This V-0 cover closes a leak sensor's alarm box and carries its board and leads, within 65×91×27 mm, 5,000 times a year. From the centre of its rim, the base brings a 50.5×81.5 mm lip and four towers reaching 13.5 mm up at (±18, ±34); a 46×58 mm board seats at that height at (±18, 25), (18, −25) and (−14, −25), and a 2.2 mm thread-forming screw enters up to 6.4 mm at all eight points. Cables enter 10.5 mm up, through a grommet at −y (6.5 mm hole, 2 mm groove) and a boot at +y (9 mm hole, 2 mm groove) beside a 12 mm sound vent open over 8 mm; inside, cables 4 mm wide by 2 high and 4.6 by 5 each wear a tie 2.5 mm wide and 1 thick, which must pass a 30 N pull to the cover.

The grooves fix the end walls at 2 mm, so I keep that all round and mould the cover in V-0 ABS, 55 × 86 × 22 mm with 1° of draft. Both entries and two 6 × 1.6 mm sound slots face the ends, so one slide in each end forms them. The slots fit within the vent's 8 mm opening and leave flat wall for its adhesive.

Eight bosses, 6.5 mm long, reach down to the towers and board. At 4.4 mm round a 1.8 mm pilot, their wall is 1.3 mm, about two thirds of the roof, which limits sink marks. The pilots are 7 mm deep.

For the pull, an 8 × 2.9 mm pocket hangs from the roof behind each entry. Its notch matches the cable's width, so the tie catches by about 0.8 mm on each side. At the root, 30 × 9.5 N·mm on about 41 mm³ is 7 MPa; the notch's lips see under 20, against some 40 for ABS.

The model, in CadQuery:

```python
"""Cover."""

from math import radians, tan
import cadquery as cq

BOX_W, BOX_L, COVER_H, WALL = 55, 86, 22, 2
CORNER_R, EDGE_R, ROOT_R, DRAFT, BOSS_DRAFT = 4, 1.5, 0.5, 1, 0.5
ENTRY_H = 10.5  # both cable entries, above the rim
SOUND_X, SOUND_L, SOUND_W, SOUND_PITCH = 14, 6, 1.6, 3.6  # two sound slots in the far wall
CASE_SCREWS = [(x, y) for x in (-18, 18) for y in (-34, 34)]
BOSS_D, BOSS_H, PILOT_D, PILOT_FLOOR, PILOT_MOUTH = 4.4, 6.5, 1.8, 1.5, 0.3  # for the case screws and the board screws
POCKET_Y, POCKET_W, POCKET_L, POCKET_R, POCKET_H, POCKET_WALL = 35, 8, 2.9, 0.8, 15, 1  # one for each anchor tie
BOARD_SCREWS = [(-18, 25), (18, 25), (-18, -25), (14, -25)]  # one is offset, so that the board fits one way only
BOARD_BOSSES = [(-x, y) for x, y in BOARD_SCREWS]
GROMMET_HOLE_D = 6.5
BOOT_HOLE_D = 9
FLAT_W = 5
FLAT_T = 2.3
LEAD_D = 2
ACROSS = (1, 0, 0)
ENTRY_Y = BOX_L / 2 - ENTRY_H * tan(radians(DRAFT))
BUNDLES = {-1: (2 * LEAD_D, LEAD_D), 1: (2 * FLAT_T, FLAT_W)}  # width and height of what enters by the near and the far wall


def rounded(width, length, radius):
    """A rectangle with rounded corners."""
    return cq.Sketch().rect(width, length).vertices().fillet(radius).reset()


def cover_outside():
    """The cover as a solid block, rim at z = 0."""
    return (
        cq.Workplane("XY")
        .placeSketch(rounded(BOX_W, BOX_L, CORNER_R))
        .extrude(COVER_H, taper=DRAFT)
        .faces(">Z")
        .edges()
        .fillet(EDGE_R)
    )


def cover_room():
    """The room in the cover, round its bosses and tie pockets."""
    roof = COVER_H - WALL
    seats, mouths = roof - BOSS_H, roof - POCKET_H
    screws = cq.Workplane("XY", origin=(0, 0, seats)).pushPoints(CASE_SCREWS + BOARD_BOSSES)
    room = (
        cq.Workplane("XY")
        .placeSketch(rounded(BOX_W - 2 * WALL, BOX_L - 2 * WALL, CORNER_R - WALL))
        .extrude(roof, taper=DRAFT)
    )

    boss = cq.Solid.makeCone(BOSS_D / 2, BOSS_D / 2 + BOSS_H * tan(radians(BOSS_DRAFT)), BOSS_H)
    room = room.cut(screws.eachpoint(lambda loc: boss.moved(loc), True))

    width, length, radius = POCKET_W + 2 * POCKET_WALL, POCKET_L + 2 * POCKET_WALL, POCKET_R + POCKET_WALL
    growth = POCKET_H * tan(radians(BOSS_DRAFT))
    wall_mouth = rounded(width, length, radius)
    wall_root = rounded(width + 2 * growth, length + 2 * growth, radius + growth)
    for side in (-1, 1):
        mouth = cq.Workplane("XY", origin=(0, side * POCKET_Y, mouths))
        pocket_wall = mouth.placeSketch(
            wall_mouth, wall_root.moved(cq.Location(cq.Vector(0, 0, POCKET_H)))
        ).loft(ruled=True, combine=False)
        pocket = mouth.placeSketch(rounded(POCKET_W, POCKET_L, POCKET_R)).extrude(
            POCKET_H, combine=False, taper=BOSS_DRAFT
        )
        room = room.cut(pocket_wall).union(pocket)
    room = room.faces(">Z").edges().fillet(ROOT_R)

    spread = 2 * ENTRY_H * tan(radians(BOSS_DRAFT))
    for side, (width, height) in BUNDLES.items():  # a notch through each pocket passes the cable, but not its tie
        notch = (
            cq.Workplane("XY", origin=(0, side * POCKET_Y, height / 2))
            .rect(width + spread, POCKET_L + 4 * POCKET_WALL + spread)
            .extrude(ENTRY_H, taper=BOSS_DRAFT)
        )
        room = room.union(notch)

    pilot_h = BOSS_H + WALL - PILOT_FLOOR
    pilot = cq.Solid.makeCone(PILOT_D / 2, PILOT_D / 2 - pilot_h * tan(radians(BOSS_DRAFT)), pilot_h)
    pilot_mouth = cq.Solid.makeCone(PILOT_D / 2 + PILOT_MOUTH, 0, PILOT_D + 2 * PILOT_MOUTH)
    room = room.union(screws.eachpoint(lambda loc: pilot.moved(loc), True))
    return room.union(screws.eachpoint(lambda loc: pilot_mouth.moved(loc), True))


def cover_openings(side):
    """The holes of the near (-1) or far (1) end wall, as pins that stand out on both sides of it."""
    wall = cq.Plane(origin=(0, side * ENTRY_Y, ENTRY_H), xDir=ACROSS, normal=(0, side, 0))
    pins = cq.Workplane(wall).circle((BOOT_HOLE_D if side > 0 else GROMMET_HOLE_D) / 2)
    if side > 0:
        pins = pins.center(SOUND_X, 0).rarray(1, SOUND_PITCH, 1, 2).slot2D(SOUND_L, SOUND_W)
    return pins.extrude(2 * WALL, both=True)


result = cover_outside().cut(cover_room()).cut(cover_openings(-1)).cut(cover_openings(1))
```
